We need the finger grip of a loose winding key for a clockwork doll. It is brazed into the end of a round steel barrel, 5 mm thick, which has a slot 1.55 mm wide and 3 mm deep right across that end. The slotted end is a bead, 4.3 mm across at its face and 5.7 mm at its thickest, 1.8 mm in. People wind until the spring is solid and then twist harder, up to 0.5 N m about the barrel's axis, with thumb and finger. The key is handled often, is kept in damp shops and has to look like a traditional clockwork key. 50,000 keys a year.

A flat grip can be blanked with its hole in one press stroke, which suits the volume. The slot calls for 1.5 mm sheet.

At about 24 mm across, 0.5 N m needs at least 500 / 24 = 21 N from each finger, which thumb and finger can give. Two rounded lobes give the old key outline, about 15 mm deep, with a 4.5 mm hole in one of them.

The tongue is 4.6 mm wide and 3 mm long, so it reaches the bottom of the slot and stops 0.55 mm short of each side where the bead is thickest. At the bead's face it stands out by up to 0.3 mm a side, which does no harm, as the grip widens from there. Just outside the barrel, at the same width, the sheet is twisted hardest: 500 / (0.267 × 4.6 × 1.5²) is about 180 MPa. Mild steel would yield there, so I use C45, which has little to spare itself after the heat of brazing and needs a trial. Dark nickel plating goes on after brazing, against the damp.

The part in build123d (millimetres):

```python
"""Key bow."""

import math
from build123d import *

KEY_D = 5
KEY_SHEET = 1.5
KEY_TONGUE = 3
KEY_BOW = [(2.3, 0), (3.6, -1.2), (7.4, -2.8), (11, -6), (12, -10.5), (9.6, -14.4), (5.4, -15), (0, -13), (-6, -14.2), (-10.6, -12.6), (-12.2, -8.5), (-10.4, -4.6), (-6.4, -2.4), (-3.6, -1.2), (-2.3, 0)]
KEY_HOLE_D, KEY_HOLE_AT = 4.5, (6, -9.4)


def even(rows, count, span=None):
    """Rows at even steps on curves through the given ones that never overshoot. Steps are measured in the first span columns."""
    steps = [math.dist(a[:span], b[:span]) for a, b in zip(rows, rows[1:])]
    rates = [[(v - u) / h for u, v in zip(a, b)] for a, b, h in zip(rows, rows[1:], steps)]
    slopes = [rates[0], *([2 * p * q / (p + q) if p * q > 0 else 0 for p, q in zip(a, b)] for a, b in zip(rates, rates[1:])), rates[-1]]
    out = []
    for i in range(count):
        s, k = i * sum(steps) / (count - 1), 0
        while k < len(steps) - 1 and s > steps[k]:
            s, k = s - steps[k], k + 1
        t, h = s / steps[k], steps[k]
        out.append(tuple((1 + 2 * t) * (1 - t) ** 2 * a + t * (1 - t) ** 2 * h * p + t * t * (3 - 2 * t) * b + t * t * (t - 1) * h * q
                         for a, b, p, q in zip(rows[k], rows[k + 1], slopes[k], slopes[k + 1])))
    return out


def key_bow_outline():
    """The tongue's corners, then the two lobes."""
    return [(-KEY_D / 2 + 0.2, KEY_TONGUE), (KEY_D / 2 - 0.2, KEY_TONGUE), *even(KEY_BOW, 48)]


left, right, *lobes = key_bow_outline()
with BuildPart() as bow:
    with BuildSketch():
        with BuildLine():
            Spline(*lobes)
            Polyline(lobes[-1], left, right, lobes[0])
        make_face()
        with Locations(KEY_HOLE_AT):
            Circle(KEY_HOLE_D / 2, mode=Mode.SUBTRACT)
    extrude(amount=KEY_SHEET / 2, both=True)

result = bow.part
```
